Every fixed pivot of a scissor lift hangs between two lugs, and the lift has four such pivots. Design the lug.

The pin's axis is the datum. The pin is 22 mm thick, and the steel plate that carries the lug lies 39 mm from its axis. Between two lugs turns a hub 60 mm long, with 0.5 mm of play at each end. The arm's end sweeps a radius of 35 mm.

In the worst case, a pallet on the outermost roller, a pivot takes 22 kN: about 15 kN along the plate and 16 kN away from it, shared by its two lugs. A pallet that hits its stop also pushes along the pin with up to 5.5 kN, and one lug may have to bear all of that.

The holes must line up with each other once everything is welded. We need 320 a year.

Along its own plane the lug is lightly loaded: 11 kN on a 22 x 15 mm bore is 33 MPa of bearing pressure. The sideways push decides the thickness. With 5.5 kN at 39 mm from the plate, the 84 x 15 mm foot sees 5,500 x 39 / 3,150 mm³ = 68 MPa, or about 90 MPa with its share of the other load, well inside S355.

The eye has a radius of 32 mm, which leaves 21 mm of steel round the bore. Straight flanks run from it to the foot, which is wider than the eye and so gives a longer weld.

The shape is flat, so it is laser-cut from 15 mm plate and welded on. Welding pulls lugs out of line by more than a pin allows. The 22 mm bore is therefore drilled and reamed through both lugs after welding.

The part in CadQuery (millimetres):

```python
"""Pivot lug."""

import math
import cadquery as cq

track_wall = 8
runner_d = 62
lug_back = track_wall + runner_d / 2
lug_t = 15
lug_r = 32
pin_d = 22


def polar(r, angle):
    return r * math.cos(math.radians(angle)), r * math.sin(math.radians(angle))


def lug(bore, foot, back, r=lug_r, t=lug_t):
    """An eye about the origin, on a foot 2 * foot long that lies back below it."""
    reach = math.hypot(foot, back)
    angle = math.degrees(math.acos(r / reach) - math.atan2(back, foot))
    ends = polar(r, angle), polar(r, 180 - angle)
    return (
        cq.Workplane("YZ")
        .moveTo(*ends[0])
        .threePointArc((0, r), ends[1])
        .lineTo(-foot, -back)
        .lineTo(foot, -back)
        .close()
        .moveTo(0, 0)
        .circle(bore / 2)
        .extrude(t / 2, both=True)
    )


result = lug(pin_d, 42, lug_back)
```
